- Carries a servo motor on its gearbox and holds the shaft's front bearing. Datum: mounting face, plus is rearward.
- Gearbox: 68 H7 bore 14 deep, then a well 60 across to −28; M8 screws with 16 mm washers on a 115 circle at 45°; O-ring 78 × 2.5 against its flat face.
- Bearing 52 × 15, from −6 to 9; a 70 mm plate clamps its rear face with four M4 on a 61 circle at 45°.
- Seal 35 × 7, from −23.5 to −16.5. A 32 mm nut turns from −13 to −6 and enters from the front.
- Stator housing: face at 31, bore 83 K7; M5 screws at (±26, ±45) reach 12.4 mm in. Coil ends begin at 37.
- Peak: 1,550 N radial at −39.5, 390 N thrust either way, 16.5 N·m.
- Oil in front, about 100 °C.
- 2,000 a year.

Bearing seat, seal seat, pilot and flange must be one stiff piece, and 2,000 a year carries a steel mould, so I cast it in A356 and turn the seats. Outer walls have 1° of draft and machined faces 1.5 mm of stock. The nose is cast solid so that a riser on its tip can feed it, then bored.

The bearing seat opens to the rear. The floor round it lies at 8.8 mm, so the ring stands 0.2 mm proud and the plate clamps the ring, not the casting. A 33 mm throat behind the seal lets the 32 mm nut through.

The flange is 100 mm square and 11 mm thick. Four scallops in the barrel, at least 18 mm across, make room for the M8 washers. The O-ring groove is 1.9 mm deep, which squeezes the cord by 24%. Its outer wall is 82 mm across against the ring's 83, so the ring stays in during fitting. M5 threads 15 mm deep take the screws' 12.4 mm.

The model, in build123d:

```python
"""Front bracket."""

import math
from build123d import *

FRAME = 100  # flange's side, and height over the ridges
EDGE = 0.5  # usual lead-in chamfer
SPIGOT_PLAY = 0.04
DRAFT_OUT, DRAFT_IN, CAST_STOCK, CAST_R = 1, 2, 1.5, 1.5  # die castings: draft outside and inside, stock on machined faces, fillets
FLANGE_T, FLANGE_R = 11, 8
MOUNT_PCD, MOUNT_HOLE, SCALLOP_D = 115, 9, 19  # four M8 screws of a 100 frame, and room for their washers
PILOT_D, PILOT_L = 68, 11
NOSE_BASE_D, NOSE_TIP_D, NOSE_AT = 57, 45, -24
COLLAR_D = 98.5
O_GROOVE_D, O_GROOVE_W, O_GROOVE_DEEP = 82, 3.3, 1.9  # face groove, whose outer wall crowds the O-ring by 1% and so keeps it
FRONT_SPIGOT_D, SPIGOT_L = 83, 4
FRONT_ROOM_D = 76
SEAL_D = 35
SEAL_AT = -16.5
NOSE_THROAT_D, NUT_ROOM_D, NUT_ROOM_AT = 33, 45, -14.5
FRONT_OD = 52
FRONT_W = 15
FRONT_BEARING_AT = -6
FRONT_SHOULDER_AT = FRONT_BEARING_AT + FRONT_W
CLAMP_D = 70
CLAMP_PCD = 61
CLAMP_DRAW = 0.2
CLAMP_THREAD_L = 8
CLAMP_DRILL_L = 10
FRONT_FLOOR_AT, FRONT_FLOOR_D = FRONT_SHOULDER_AT - CLAMP_DRAW, CLAMP_D + 1
HOUSING_AT = 31
RIDGE_W = 62
RIDGE_R = 2.5
TIE_X = 26
TIE_Y = 45
TIE_THREAD_L = 15
TIE_DRILL_L = 18
FRONT_INSIDE = [
    (SEAL_D, NOSE_AT, EDGE), (SEAL_D, SEAL_AT), (NOSE_THROAT_D, SEAL_AT), (NOSE_THROAT_D, NUT_ROOM_AT),
    (NUT_ROOM_D, NUT_ROOM_AT), (NUT_ROOM_D, FRONT_BEARING_AT), (FRONT_OD, FRONT_BEARING_AT), (FRONT_OD, FRONT_FLOOR_AT, EDGE)]
UP = (Align.CENTER, Align.CENTER, Align.MIN)


def polar(radius, angle):
    return radius * math.cos(math.radians(angle)), radius * math.sin(math.radians(angle))


def ring_of(radius, count, first=0):
    return [polar(radius, first + k * 360 / count) for k in range(count)]


def corners(x, y):
    return [(x, y), (-x, y), (-x, -y), (x, -y)]


def rise(depth, angle):
    return depth * math.tan(math.radians(angle))


def chamfered(outline):
    """The corners of a turned outline as (radius, z), each chamfer written out as two."""
    points, out = [Vector(p[0] / 2, p[1]) for p in outline], []
    for k, p in enumerate(outline):
        near = (points[k - 1], points[(k + 1) % len(points)]) if len(p) > 2 else ()
        out += [points[k] + (q - points[k]).normalized() * p[2] for q in near] or [points[k]]
    return [(p.X, p.Y) for p in out]


def half_section(outline):
    """A closed turned outline as a sketch, to be revolved about Z."""
    with BuildSketch(Plane.XZ) as section:
        with BuildLine():
            Polyline(chamfered(outline), close=True)
        make_face()
    return section.sketch


def solid_section(outline):
    """An outside outline, closed along the axis."""
    return half_section([(0, outline[0][1]), *outline, (0, outline[-1][1])])


def bore_section(outline):
    """What a bore takes away, with the lead-in chamfers at its mouths."""
    ends = []
    for p, way in ((outline[0], -1), (outline[-1], 1)):
        ends.append([(p[0] + 4 * p[2], p[1]), (p[0] + 4 * p[2], p[1] + way), (0, p[1] + way)] if len(p) > 2 else [(0, p[1])])
    return half_section([*ends[0][::-1], *outline, *ends[1]])


def tapped_hole(d, pitch, thread, drilled):
    """A blind tapped hole, going down from z = 0."""
    core = d - pitch
    with BuildPart() as hole:
        revolve(half_section([(0, 0), (d, 0), (d, -thread), (core, -thread), (core, -drilled), (0, -drilled - rise(core / 2, 20))]), Axis.Z)
    return hole.part


def barrel_section(d, ridge, root=0):
    """A round barrel with a flat ridge on top and underneath."""
    with BuildSketch() as section:
        Circle(d / 2)
        RectangleRounded(ridge, FRAME, RIDGE_R)
        if root:
            fillet(section.vertices().filter_by(lambda v: abs(abs(v.X) - ridge / 2) < 0.01 and abs(v.Y) < FRAME / 2 - 2 * RIDGE_R), root)
    return section.sketch


def front_casting():
    with BuildPart() as casting:
        with BuildSketch(Plane.XY.offset(-CAST_STOCK)):
            RectangleRounded(FRAME, FRAME, FLANGE_R)
        extrude(amount=CAST_STOCK + FLANGE_T, taper=DRAFT_OUT)
        with BuildSketch(Plane.XY.offset(-CAST_STOCK)):
            add(barrel_section(COLLAR_D, RIDGE_W))
        extrude(amount=HOUSING_AT + 2 * CAST_STOCK, taper=DRAFT_OUT)
        depth = HOUSING_AT + CAST_STOCK - FLANGE_T
        with Locations(*[(x, y, FLANGE_T) for x, y in ring_of(MOUNT_PCD / 2, 4, 45)]):
            Cone(SCALLOP_D / 2 - rise(depth, DRAFT_OUT), SCALLOP_D / 2, depth, align=UP, mode=Mode.SUBTRACT)
        pilot, spigot, end = PILOT_D + 2 * CAST_STOCK, FRONT_SPIGOT_D + 2 * CAST_STOCK, HOUSING_AT + SPIGOT_L + CAST_STOCK
        tip = NOSE_TIP_D - CAST_STOCK * (NOSE_BASE_D - NOSE_TIP_D) / (-PILOT_L - NOSE_AT)
        revolve(solid_section([
            (tip, NOSE_AT - CAST_STOCK), (NOSE_BASE_D, -PILOT_L), (pilot, -PILOT_L), (pilot + 2 * rise(PILOT_L, DRAFT_IN), 0),
            (spigot + 2 * rise(end, DRAFT_IN), 0), (spigot, end)]), Axis.Z)
        floor_at = FRONT_FLOOR_AT + CAST_STOCK
        # The nose is cast solid, so that a riser on its tip feeds it
        cored = [(NUT_ROOM_D, NUT_ROOM_AT + CAST_STOCK, FRONT_BEARING_AT + CAST_STOCK), (FRONT_OD, FRONT_BEARING_AT + CAST_STOCK, floor_at),
                 (FRONT_ROOM_D + 2 * CAST_STOCK, floor_at, end)]
        room = [p for d, z0, z1 in cored for p in ((d - 2 * CAST_STOCK - 2 * rise(z1 - z0, DRAFT_IN), z0), (d - 2 * CAST_STOCK, z1))]
        revolve(solid_section(room), Axis.Z, mode=Mode.SUBTRACT)
        floor = casting.faces().filter_by(Plane.XY).filter_by_position(Axis.Z, floor_at - 0.01, floor_at + 0.01)[0]
        fillet(floor.outer_wire().edges(), CAST_R)
    return casting.part


far, end = 2 * FRAME, HOUSING_AT + SPIGOT_L
with BuildPart() as bracket:
    add(front_casting())
    # Turned: mounting face, pilot and nose, then the joint face with its spigot
    revolve(half_section([(far, 0), (PILOT_D, 0), (PILOT_D, -PILOT_L + EDGE), (PILOT_D - 4 * EDGE, -PILOT_L - EDGE), (far, -PILOT_L - EDGE)]), Axis.Z, mode=Mode.SUBTRACT)
    split(bisect_by=Plane.XY.offset(NOSE_AT), keep=Keep.TOP)
    revolve(half_section([(far, HOUSING_AT), (FRONT_SPIGOT_D - SPIGOT_PLAY, HOUSING_AT), (FRONT_SPIGOT_D - SPIGOT_PLAY, end, EDGE), (0, end), (0, far), (far, far)]), Axis.Z, mode=Mode.SUBTRACT)
    with Locations((0, 0, FRONT_FLOOR_AT)):
        Cylinder(FRONT_FLOOR_D / 2, end, align=UP, mode=Mode.SUBTRACT)
    revolve(bore_section(FRONT_INSIDE), Axis.Z, mode=Mode.SUBTRACT)
    with Locations((0, 0, FRONT_FLOOR_AT)), PolarLocations(CLAMP_PCD / 2, 4, 45):
        add(tapped_hole(4, 0.7, CLAMP_THREAD_L, CLAMP_DRILL_L), mode=Mode.SUBTRACT)
    with BuildSketch():
        Circle(O_GROOVE_D / 2)
        Circle(O_GROOVE_D / 2 - O_GROOVE_W, mode=Mode.SUBTRACT)
    extrude(amount=O_GROOVE_DEEP, mode=Mode.SUBTRACT)
    with PolarLocations(MOUNT_PCD / 2, 4, 45):
        Cylinder(MOUNT_HOLE / 2, FLANGE_T, align=UP, mode=Mode.SUBTRACT)
    with Locations(*[(x, y, HOUSING_AT) for x, y in corners(TIE_X, TIE_Y)]):
        add(tapped_hole(5, 0.8, TIE_THREAD_L, TIE_DRILL_L), mode=Mode.SUBTRACT)

result = bracket.part
```
